- An upright wall round the head of a positioner's arm. It stiffens the floor that carries the table drive, and keeps spatter off the live parts inside.
- Datum: underside of the head's floor, z = 0, on the table's axis.
- Floor: a steel disc 353.8 mm across and 15 mm thick, inside the wall's lower end.
- A live brass ring, 344 mm across, turns inside, down to z = 51.
- The table's underside turns at z = 57. A rubber lip strip, 8 mm wide and 5.5 mm high when free, is glued on top of the wall and must touch it.
- A gauge pin of 8 mm stands outside at radius 208.
- The arm's back plate is welded on at one side.
- The drive tips the floor with 1,000 N m.
- 120 a year.

The floor alone is a flat disc with cut-outs. A wall welded round its rim turns it into a shallow dish, which is much stiffer against the drive's tipping moment.

A rolled strip is the cheapest way to such a ring. It is cut by laser from 8 mm S235, rolled, drawn shut round the floor, and only then welded at its seam. A ring sawn from tube of this size would need stock that is hard to buy, and one cut from plate would waste the middle.

The outside is 370 mm and the inside 354, which fits the floor with 0.1 mm a side and leaves 5 mm round the live ring. The 8 mm wall also gives the lip strip 7.5 mm of its 8 mm width to stick to; the broken outer edge takes the rest.

The height is 52 mm. That leaves 5 mm to the table, so the 5.5 mm lip is pressed by 0.5. Rolling and welding don't hold the top that closely, so the strip is cut 54 mm wide, and the top is faced to 52 after welding, in the same clamping as the drive's seat on the floor. The two outer edges are broken 0.5 mm.

The part in CadQuery (millimetres):

```python
"""Head ring."""

import cadquery as cq

EDGE_BREAK = 0.5  # on the cut edges that a hand meets
HEAD_D = 370
HEAD_H = 52
HEAD_T = 8

band = (
    cq.Workplane("XY")
    .circle(HEAD_D / 2)
    .circle(HEAD_D / 2 - HEAD_T)
    .extrude(HEAD_H)
    .edges(cq.selectors.RadiusNthSelector(-1))
    .chamfer(EDGE_BREAK)
)

result = band
```
